Six live screw heads face the panel through the back of our 400 V indoor breaker. Cover them so that an 8 kV impulse finds at least 8 mm of air round the edge of the cover.

Measured in mm from the centre of the back face, with h 0 at the panel:

- Heads: 5.6 in diameter, ending at h 2.0. Four are at x ±12.5, u 36.5 and −34.5; two are at x −12.5, u 15.1 and −18.6.
- Base: a recess 47.5 × 97.1, 1.4 deep, centred, with corners of radius 2.
- Case screws: wells 7.7 in diameter at x 0, u ±48.3, which must stay open.

The back has to sit flat on the panel. Nothing loads the part in use. Quantity is 200,000 a year.

One flat piece covers all six heads, so it is die-cut from flame-retardant PC sheet and stuck into the recess.

It measures 47 × 96.6 mm, which leaves 0.25 mm all round. The width matters for insulation: from the edge of a head to the long side is 23.5 − 12.5 − 2.8 = 8.2 mm, just over the 8 mm asked for.

At 1.2 mm thick in a 1.4 mm recess, it stays 0.2 mm below the back face, so the breaker rests on its base and not on the sheet. The heads end 0.6 mm behind it and do not push it off.

The case screws' wells are centred on the sheet's two short edges. Half-round notches of 3.85 mm radius therefore keep them open.

The model, in FreeCAD:

```python
"""Back sheet. Its outer face is at z 0, which is h 0.2 in the breaker; x and y are the breaker's x and u."""

import FreeCAD as App
import Part
from FreeCAD import Vector

CASE_SCREW_U = 48.3
CASE_WELL = 7.7
SHEET_X = 23.5
SHEET_T = 1.2

part = Part.makeBox(2 * SHEET_X, 2 * CASE_SCREW_U, SHEET_T, Vector(-SHEET_X, -CASE_SCREW_U, 0))
corners = [e for e in part.Edges if abs(e.CenterOfMass.z - SHEET_T / 2) < 0.01]
part = part.makeFillet(2, corners)

wells = [Part.makeCylinder(CASE_WELL / 2, SHEET_T, Vector(0, u, 0)) for u in (-CASE_SCREW_U, CASE_SCREW_U)]
part = part.cut(wells)

result = part.removeSplitter()
Part.show(result)
```
